The body of our walking robot is a thin flat plate with three pairs of legs under it. Diagonal feet twist it by about 20 N m, to and fro with every step. Two members on top of the plate, side by side, are to carry that twist from leg pair to leg pair. Please design the member; both are alike.

Datum: the middle of its length, on the plate's top. Along its centre line, M4 nuts wait under the plate at 33, 135 and 201 mm to either side. The plate and the leg carrier below it are 4.5 mm thick together. Three pillars of 4.2 mm stand up through the same line at 21, 121 and 189 mm, all toward the rear. Other parts leave a room 422 mm long, 27 mm wide and 15.5 mm high. Six are needed a year.

Twist calls for a closed section. I take a stock 6063-T6 tube, 20 × 15 × 2 mm, laid flat and sawn to 416 mm. Its torsion constant is about 7,000 mm⁴; a flat bar of the same width and weight has about 1,300. With half the twist, 10 N m, the shear stress is 10,000 / (2 × 234 × 2) = 11 MPa. Stress is higher at the holes, and that is to be tested, because the load reverses with each step.

The six M4 screws clamp only the lower wall. A screw through both walls would squeeze the tube and lose its preload. So the upper wall has 8.5 mm holes, which pass the 7.6 mm heads, and the lower wall has 4.5 mm holes. Three 5 mm holes go right through for the pillars, with 0.4 mm of room a side.

At six a year this is saw and drill work. One jig sets all nine positions, and a rail fits either side of the body.

The part in build123d (millimetres):

```python
"""Rail."""

from functools import cache
from build123d import *

HIP_PITCH = 168
CLEAR = {2.5: 2.9, 3: 3.4, 4: 4.5}
CRADLE_BOLT = (28, 33)
RAIL_W, RAIL_H, RAIL_T, RAIL_HALF_L, RAIL_ACCESS, RAIL_STANDOFF_HOLE = 20, 15, 2, 208, 8.5, 5
POWER_BOARD_AT = 105
POWER_BOARD_HOLES = [(s * CRADLE_BOLT[0], y) for s in (1, -1) for y in (-84, 16, 84)]
CUT = Mode.SUBTRACT


def grid(dx, dy):
    return [(i * dx / 2, j * dy / 2) for i in (1, -1) for j in (1, -1)]


def bore(at, way, *steps):
    """A stepped hole from a point along a direction: (diameter, depth from that point), ..."""
    holes = [Solid.make_cylinder(d / 2, depth, Plane(at, z_dir=way)) for d, depth in steps]
    return holes[0].fuse(*holes[1:]) if holes[1:] else holes[0]


ROWS = [k * HIP_PITCH for k in (-1, 0, 1)]
CRADLE_BOLTS = [(x, y + row) for row in ROWS for x, y in grid(2 * CRADLE_BOLT[0], 2 * CRADLE_BOLT[1])]
POWER_STANDOFFS = [(x, POWER_BOARD_AT + y) for x, y in POWER_BOARD_HOLES]
RAIL_BOLTS, RAIL_STANDOFFS = (sorted({y for _, y in places}) for places in (CRADLE_BOLTS, POWER_STANDOFFS))


@cache
def make_rail():
    """A rectangular tube, laid flat, that ties the three hip pairs together against twist. Its screws bear on the lower wall"""
    with BuildPart() as tube:
        with BuildSketch(Plane.XZ):
            with Locations((0, RAIL_H / 2)):
                Rectangle(RAIL_W, RAIL_H)
                Rectangle(RAIL_W - 2 * RAIL_T, RAIL_H - 2 * RAIL_T, mode=CUT)
        extrude(amount=RAIL_HALF_L, both=True)
        add([bore((0, y, RAIL_H), (0, 0, -1), (RAIL_ACCESS, RAIL_T), (CLEAR[4], RAIL_H)) for y in RAIL_BOLTS], mode=CUT)
        with Locations(*[(0, y) for y in RAIL_STANDOFFS]):
            Hole(RAIL_STANDOFF_HOLE / 2)
    return tube.part


result = make_rail()
```
